Dry nitrogen enters a load lock chamber through a small side port, which takes a valve or gauge with an ISO 2861 KF25 joint: a 40 mm rim with a 15° back for the clamp, and a 26.2 mm recess for the centring ring. The port stands on the chamber's 159 mm tube, on a milled flat 25.2 mm across and 78 mm from the tube's axis, round a 22 mm opening. A window flange of 114 mm diameter has its centre 90 mm to one side, with its back 102.5 mm from the same axis, and the hinged clamp is 55 mm across; inside is high vacuum, baked at 150 °C, and 50 ports are made a year.

At this size, flange and neck are turned together from 304L bar, which saves a vacuum seam. The neck is 25 mm outside with a 22 mm bore, flush with the opening. Its end is plain and square, because the milled flat is complete all round, and 0.2 mm of play locates it for a weld inside the bore.

The face stands 100 mm from the chamber's axis. The sloping back then starts about 15 mm clear of the chamber's wall, which is room for the clamp. Beside the window flange the clamp has 90 − 27.5 − 57 = 5.5 mm, so it is put on from the front, with its hinge up or down.

The rim is 3 mm thick, and the recess for the centring ring is 2.5 mm deep.

CAD program (CadQuery, mm):

```python
"""Vent stub."""

from math import radians, tan
import cadquery as cq

STOCK_PLAY = 0.4  # round a tube as drawn
TURNED_PLAY = 0.2  # round a turned piece


class Tube:
    def __init__(self, d, wall, play=STOCK_PLAY):
        self.d = d
        self.wall = wall
        self.play = play


BODY = Tube(159, 3)
VENT = Tube(25, 1.5, TURNED_PLAY)  # turned in one with its flange
NECK_SEAT = BODY.d / 2 - BODY.wall / 2  # from the body's axis to the spot faces that pilot the side necks
VENT_REACH = 100
KF_D = 40
KF_RIM = 3
KF_RECESS, KF_RECESS_DEPTH = 26.2, 2.5
KF_TAPER = 15  # the back, on which the clamp wedges
KF_ROOT = KF_RIM + (KF_D - VENT.d) / 2 * tan(radians(KF_TAPER))


def bore_d(tube):
    return tube.d - 2 * tube.wall


stub = (
    cq.Workplane("XZ")
    .polyline([(0, NECK_SEAT), (VENT.d / 2, NECK_SEAT), (VENT.d / 2, VENT_REACH - KF_ROOT),
               (KF_D / 2, VENT_REACH - KF_RIM), (KF_D / 2, VENT_REACH), (0, VENT_REACH)])
    .close()
    .revolve(360, (0, 0), (0, 1))
    .faces(">Z").workplane(origin=(0, 0, VENT_REACH))
    .cboreHole(bore_d(VENT), KF_RECESS, KF_RECESS_DEPTH)  # bore and centring ring's recess
)

result = stub
```
